- The piece closes the outer end of an actuator's sliding tube, joins it to a rod end, and lets grease in for the nut deep inside.
- Datum: the tube's end face. The tube is 50 mm outside and has an M42 x 1.5 thread inside, 18 mm deep.
- Rod end: M16 shank on the axis, its tip 13 mm above the datum. Its jam nut bears 38 mm above the datum.
- Grease pipe: 4 mm outside, on the axis, coming up from below to 2 mm under the datum. It can't be seen as the piece goes on.
- A flush M6 grease nipple must be reachable from the side.
- Load: 6,400 N along the axis, pushing and pulling.
- The end is in the open, indoors, and gets handled.
- A spanner must be able to hold it. 240 a year.

Two threads, a shoulder and a bore on one axis make this a turned piece. I take 303 stainless: it cuts freely, and the exposed end stays clean with no plating to upset the fine thread.

The M42 x 1.5 thread goes 16 mm in, with a 3 mm relief so that the 50 mm head pulls up square on the tube. Above it stands a 24 mm stem with two flats 22 mm apart, for the spanner. Where the nipple's hole cuts into it, about 219 mm² of stem is left, so 6,400 N gives 29 MPa. The rod end has 25 mm of engagement.

The thread's drilled hole runs on below the shank's tip and makes a small chamber. The nipple enters it from one flat, 10 mm above the tube's end, and a 4.1 mm bore leads down from it. That bore opens in a 10 mm countersink, which finds the pipe as the plug is screwed on.

CAD program (CadQuery, mm):

```python
"""Rod plug. A spanner on its flats tightens the sliding tube's thread here and the one at its far end, and holds against the jam nut. Grease goes down through it into the pipe to the ball nut."""

import cadquery as cq

ROD_D, ROD_TOP, STEM_D, STEM_TOP = 50, 636, 24, 670
STEM_FLATS, NIPPLE_D, NIPPLE_L, NIPPLE_AT = 22, 6, 4, 10
PIPE_D = 4
ROD_THREAD = 42
PLUG_IN = 16
PLUG_HEAD = 4
STEM_THREAD, STEM_PITCH = 16, 2

RELIEF_D, RELIEF_W = 39.5, 3
STEM_L, STEM_TAPPED = STEM_TOP - ROD_TOP + PLUG_HEAD, 29
PLUG_OUTSIDE = [(ROD_THREAD - 2.4, -PLUG_IN), (ROD_THREAD, 1.2 - PLUG_IN), (ROD_THREAD, -RELIEF_W), (RELIEF_D, -RELIEF_W), (RELIEF_D, 0), (ROD_D, 0), (ROD_D, PLUG_HEAD - 2),
                (ROD_D - 4, PLUG_HEAD), (STEM_D, PLUG_HEAD), (STEM_D, STEM_L - 0.5), (STEM_D - 1, STEM_L)]
FLATS_FROM = PLUG_HEAD + 0.5

# PLUG_OUTSIDE is (diameter, height) from the bottom up
plug = (
    cq.Workplane("XZ")
    .polyline([(0, -PLUG_IN), *[(d / 2, z) for d, z in PLUG_OUTSIDE], (0, STEM_L)])
    .close()
    .revolve(360, (0, 0, 0), (0, 1, 0))
)

flats = (
    cq.Workplane("XY", origin=(0, 0, FLATS_FROM))
    .rarray(1, STEM_FLATS + STEM_D, 1, 2)
    .rect(2 * STEM_D, STEM_D)
    .extrude(STEM_L - FLATS_FROM)
)
nipple_hole = cq.Workplane("XZ", origin=(0, STEM_FLATS / 2, NIPPLE_AT)).circle(NIPPLE_D / 2).extrude(NIPPLE_L + 1)

# the blind thread is drilled three pitches deeper
result = (
    plug.cut(flats)
    .faces(">Z").workplane()
    .hole(STEM_THREAD, STEM_TAPPED)
    .faces(">Z").workplane()
    .hole(STEM_THREAD - STEM_PITCH, STEM_TAPPED + 3 * STEM_PITCH)
    .faces("<Z").workplane()
    .cskHole(PIPE_D + 0.1, 10, 90, PLUG_IN + PLUG_HEAD)
    .cut(nipple_hole)
)
```
